- The mains winding of a toroidal transformer: 230 V, 50 Hz, 4.6 A continuous, at most 3.5 A/mm².
- An output winding of 19 turns on the same core must give 12.5 V unloaded.
- It is wound on a capped core. From the axis and mid-height, that has radii of 49.2 and 91.8 mm, end faces at ±26.2 mm and 1.7 mm edge radii.
- The turns must stay between radii 45 and 95 mm.
- Both ends leave the outer wall near 115° and run up it side by side, 3 mm apart at radius 95.6 mm, from 5 mm below mid-height, leaning 17° from the axis towards smaller angles. They continue as the mains leads.
- First and last turn have the full 230 V between them.
- Our winder takes a coil's outline only as one closed body.
- 5,000 a year.

The voltage ratio sets the turns: 230 x 19 / 12.5 is 350. Enamelled copper of 1.4 mm has 1.54 mm², so 4.6 A makes 3.0 A/mm².

One layer in the hole holds about 205 such wires, so the coil takes two there and builds 3 mm. On the longer outer wall all 350 fit side by side, and 1.5 mm is enough. The end faces therefore slope from 29.2 mm at the hole to 27.7 mm outside.

A 4 mm gap at 114.7° keeps the first turn away from the last. A 0.5 mm web crosses it at mid-height only to close the outline for the winder; it is no copper.

The two ends start on either side of the gap, 14 mm below mid-height, and bend at 4 mm radius into the upward run. They are the same wire, so the mains leads need no joint. A shuttle winder lays the coil.

The model, in FreeCAD:

```python
"""Primary."""

from math import cos, radians, sin, tan

import FreeCAD as App
import Part
from FreeCAD import Vector

core_od = 179
core_id = 103
core_h = 50
cap_wall = 1.2
cap_fillet = 0.5
cap_room = 2.15  # play, wall and draft at the rim
seam_t = 0.15
seam_ri, seam_ro = core_id / 2 - cap_room - seam_t, core_od / 2 + cap_room + seam_t
primary_wire = 1.4
build_in, build_out, primary_corner = 3, 1.5, 3
end_gap, end_angle, end_z, end_bend = 4, 114.7, -14, 4  # the gap between first and last turn, and where their two ends leave the outer wall
web_h = 0.5  # the gap runs all round the section; the winder takes only a closed room, so a web crosses it at mid-height
primary_ri, primary_ro, primary_top = seam_ri - build_in, seam_ro + build_out, core_h / 2 + cap_wall + build_in
ring_r, core_build = (core_od + core_id) / 4, (core_od - core_id) / 2
insulation = 0.4
exit_z = 25
lean = 0.18  # degrees round the ring for each mm down: the mains leads run up the wall aslant
sleeve_angle = 108.2
foot_z = 4
flat_t = 3.8
flat_l = 22
root_l = 10
mains_leads = [1.5, -1.5]  # mm to either side of their common line, of L and N


def polar(r, angle, z=0):
    return Vector(r * cos(radians(angle)), r * sin(radians(angle)), z)


def on_wall(angle, slant, z, r):
    """The point at height z on a line that runs down the outer wall from the shoulder at angle."""
    return polar(r, angle + slant * (exit_z - z), z)


def along_wall(angle, slant, z, r):
    """A placement at that point, whose z runs up the line and whose y points away from the ring."""
    place, way = on_wall(angle, slant, z, r), on_wall(angle, slant, z + 1, r) - on_wall(angle, slant, z - 1, r)
    out = Vector(place.x, place.y, 0)
    return App.Placement(place, App.Rotation(out.cross(way), out, way, "ZXY"))


def face_z(r):
    """Height of the ring's sloping face at radius r."""
    return primary_top - (build_in - build_out) * (r - primary_ri) / (primary_ro - primary_ri)


def round_corner(before, point, after, radius):
    """The arc that rounds the corner at point."""
    a, b = (before - point).normalize(), (after - point).normalize()
    half = a.getAngle(b) / 2
    middle = (a + b).normalize()
    reach = radius / tan(half)
    return Part.Arc(point + a * reach, point + middle * (radius / sin(half) - radius), point + b * reach)


def rounded(points, radius, close=False):
    """A wire along the points, with all its corners rounded."""
    count = len(points)
    corners = range(count) if close else range(1, count - 1)
    arcs = [round_corner(points[i - 1], points[i], points[(i + 1) % count], radius) for i in corners]
    start = arcs[-1].EndPoint if close else points[0]
    edges = []
    for arc in arcs:
        edges += [Part.LineSegment(start, arc.StartPoint).toShape(), arc.toShape()]
        start = arc.EndPoint
    if not close:
        edges.append(Part.LineSegment(start, points[-1]).toShape())
    return Part.Wire(edges)


def ring(points, radius):
    """The rounded section through the points, turned round the z axis."""
    section = Part.Face(rounded([Vector(r, 0, z) for r, z in points], radius, close=True))
    return section.revolve(Vector(0, 0, 0), Vector(0, 0, 1), 360)


def wire(points, bends, d):
    profile = Part.Wire(Part.makeCircle(d / 2, points[0], points[1] - points[0]))
    return rounded(points, bends).makePipeShell([profile], True, False)


foot = along_wall(sleeve_angle, lean, foot_z + flat_l / 2, primary_ro + insulation + flat_t / 2)
foot = foot * App.Placement(Vector(0, 0, -flat_l / 2), App.Rotation())
mains_roots = [foot * App.Placement(Vector(-side, 0, -root_l), App.Rotation()) for side in mains_leads]

gap = App.Placement(polar(ring_r, end_angle), App.Rotation(Vector(0, 0, 1), end_angle))
coil = ring([(primary_ri, -face_z(primary_ri)), (primary_ro, -face_z(primary_ro)),
             (primary_ro, face_z(primary_ro)), (primary_ri, face_z(primary_ri))], primary_corner)
room_z = core_h / 2 + cap_wall
coil = coil.cut(ring([(seam_ri, -room_z), (seam_ro, -room_z), (seam_ro, room_z), (seam_ri, room_z)],
                     cap_fillet + cap_wall))
for z in (web_h / 2, -web_h / 2 - core_h):
    slot = Part.makeBox(2 * core_build, end_gap, core_h, Vector(-core_build, -end_gap / 2, z))
    coil = coil.cut(slot.transformed(gap.toMatrix()))
for way, root in zip((1, -1), mains_roots):  # the ends of the first and last turn
    turn = gap.multVec(Vector(primary_ro - build_out / 2 - ring_r, way * (end_gap + build_out) / 2, end_z))
    coil = coil.fuse(wire([turn, root.multVec(Vector(0, 0, -end_bend / 2)), root.Base], end_bend, primary_wire))

result = coil
Part.show(result)
```
